- Lifting propeller for a cargo drone, turning anticlockwise seen from above. 6,000 a year.
- Diameter 330 mm.
- Duty: 18 N at 5,800 rpm in steady hover; 39 N at 8,500 rpm and 0.8 N m for seconds.
- Motor shaft: 5 mm, plain for the first 7 mm above the seat, then M5 thread, ending 20 mm above it.
- It is driven by a knurled seat 16 mm across, and held down by a lock nut 7 mm high with a 12.5 mm flange.
- The arm's highest point lies 10 mm below the seat.
- The arm resonates within the running speeds, so the propeller must run true and balanced.
- Outdoors, -10 to 40 °C; knocks on landing are common.

Three blades share 39 N, 13 N each. At the hub's edge that bends a blade with roughly 13 x 104 / 40 = 34 MPa. At 8,500 rpm, or 890 rad/s, its own 8.3 g, centred at 70 mm radius, pull with 0.0083 x 0.070 x 890² = 460 N, which adds 460 / 60 = 8 MPa and makes 42 MPa if the blade stays straight. In truth it bends upward and the pull draws it back: each millimetre that its mass rises takes 460 N mm off the 13 x 104 = 1,352 N mm at the root, and 42 MPa is the upper limit there in steady running. The root is 6 mm thick at the hub's edge, and the blade thins to 4.4 mm at 18 mm radius and 1 mm at the tip.

The root flares because the blades meet the hub in a sharp corner, which can raise the stress there by half. A root of 4.2 mm would bear 79 MPa, and some 120 MPa in the corner, and moist PA6-GF30 breaks near 100 MPa. A fillet of 1.5 mm would ease the corner, but leave nearly all of the 79 MPa beside it. At 6 mm the corner sees 42 x 1.5 = 63 MPa, and 84 MPa even if it doubled the stress. The smooth blade is then loaded most near 20 mm radius, with 13 x 95 / 22 = 56 MPa from bending and 9 MPa from the pull, 65 MPa together. So PA6-GF30 should carry the load and survive knocks, with about a third in hand; an overspeed run must prove it. So thick a root can hide a void as it cools, so the first mouldings must be cut open there.

Blade angle falls from 24 degrees near the hub to 11 at the tip, which gives a pitch of about 200 mm over the outer third. The widest chord, 25 mm seen from above, lies near 75 mm radius. Both edges are bevelled toward the mould's parting line.

The hub is 22 mm across and 12 mm high, which leaves 8 mm of shaft for the nut. It is cored from below, with six ribs of 2 mm, so no thick lump sinks as it cools. Boss and ribs bear on the knurled seat. The bore is reamed to 5.02 mm and centres on the plain shank, not the thread. Each propeller must be balanced afterwards.

CAD program (FreeCAD, mm):

```python
"""Propeller CCW."""

import math
import FreeCAD as App
import Part
from FreeCAD import Vector

PROP_D, BLADES, HUB_D, HUB_H, HUB_BORE, HUB_DRAFT = 330, 3, 22, 12, 5.02, 0.55
HUB_WALL, HUB_BOSS_D, HUB_RIB, HUB_POCKETS = 2.4, 10, 2, 6
BLADE_Z, BLADE_EDGE, BLADE_NOSE, BLADE_CAMBER = 6, 0.7, 0.25, 0.035
BLADE = [  # radius, leading edge, trailing edge, angle, thickness; the root flares, to relieve its corner with the hub
    (7, 5.8, -7, 21, 7.2), (11, 6, -7.8, 22.3, 6), (18, 6.4, -9.2, 24, 4.4), (31, 7.3, -12.3, 24, 3.8), (45, 8.3, -14.6, 22.5, 3.4),
    (60, 8.9, -15.8, 21, 3), (75, 9.2, -15.6, 19.5, 2.7), (90, 9.1, -14.4, 18, 2.4), (106, 8.5, -12.7, 16.5, 2.1),
    (122, 7.7, -10.8, 14.8, 1.8), (138, 6.8, -8.2, 13.2, 1.55), (150, 6, -6.5, 12.2, 1.35), (158, 5.3, -5.3, 11.6, 1.2),
    (162.5, 4.3, -4.5, 11.3, 1.1), (PROP_D / 2, 2, -3, 11.1, 1)]


def blade_line(row, t, face=0):
    """A point of a blade's section, t from leading to trailing edge: on its back (1), mean line (0) or face (-1)."""
    radius, lead, trail, angle, thick = row
    chord = lead - trail
    z = BLADE_Z + chord * (math.tan(math.radians(angle)) * (0.5 - t) + BLADE_CAMBER * (4 * t * (1 - t) - 0.5))
    if face:
        z += face * (BLADE_EDGE + (thick - BLADE_EDGE) * 2.6 * math.sqrt(t) * (1 - t)) / 2
    return Vector(radius, lead - t * chord, z)


steps = (0, 0.06, 0.18, 0.35, 0.55, 0.78, 1)
sections = []
for row in BLADE:
    back_points = [blade_line(row, t, 1) for t in steps]
    face_points = [blade_line(row, t, -1) for t in steps]
    back = Part.BSplineCurve()
    back.interpolate(back_points)
    face = Part.BSplineCurve()
    face.interpolate(face_points)
    over = BLADE_NOSE / (row[1] - row[2])  # both edges are bevelled toward the mould's parting
    nose = blade_line(row, -over)
    tail = blade_line(row, 1 + over)
    sections.append(Part.Wire([
        back.toShape(),
        Part.makeLine(back_points[-1], tail),
        Part.makeLine(tail, face_points[-1]),
        face.toShape(),
        Part.makeLine(face_points[0], nose),
        Part.makeLine(nose, back_points[0]),
    ]))
blade = Part.makeLoft(sections, True, False, False, 8)

propeller = Part.makeCone(HUB_D / 2, HUB_D / 2 - HUB_H * math.tan(math.radians(HUB_DRAFT)), HUB_H)
propeller = propeller.makeFillet(0.6, [e for e in propeller.Edges if e.CenterOfMass.z > HUB_H - 0.01])
propeller = propeller.fuse([blade.rotated(Vector(0, 0, 0), Vector(0, 0, 1), k * 360 / BLADES) for k in range(BLADES)])

# the hub is cored out from below
core_h = HUB_H - HUB_WALL
core_r = HUB_D / 2 - HUB_WALL
draft = math.tan(math.radians(1))
core = Part.makeCone(core_r, core_r - core_h * draft, core_h)
core = core.cut(Part.makeCone(HUB_BOSS_D / 2, HUB_BOSS_D / 2 + core_h * draft, core_h))
core = core.makeFillet(0.6, [e for e in core.Edges if e.CenterOfMass.z > core_h - 0.01])

rib_foot = HUB_RIB / 2 - HUB_H * draft
rib = Part.Face(Part.makePolygon([
    Vector(-HUB_D, -rib_foot, 0),
    Vector(-HUB_D, rib_foot, 0),
    Vector(-HUB_D, HUB_RIB / 2, HUB_H),
    Vector(-HUB_D, -HUB_RIB / 2, HUB_H),
    Vector(-HUB_D, -rib_foot, 0),
])).extrude(Vector(2 * HUB_D, 0, 0))
for k in range(HUB_POCKETS // 2):
    core = core.cut(rib.rotated(Vector(0, 0, 0), Vector(0, 0, 1), k * 360 / HUB_POCKETS))
propeller = propeller.cut(core)

propeller = propeller.cut(Part.makeCylinder(HUB_BORE / 2, HUB_H))  # reamed: it centres on the plain shank of the M5 shaft

result = propeller
Part.show(result)
```
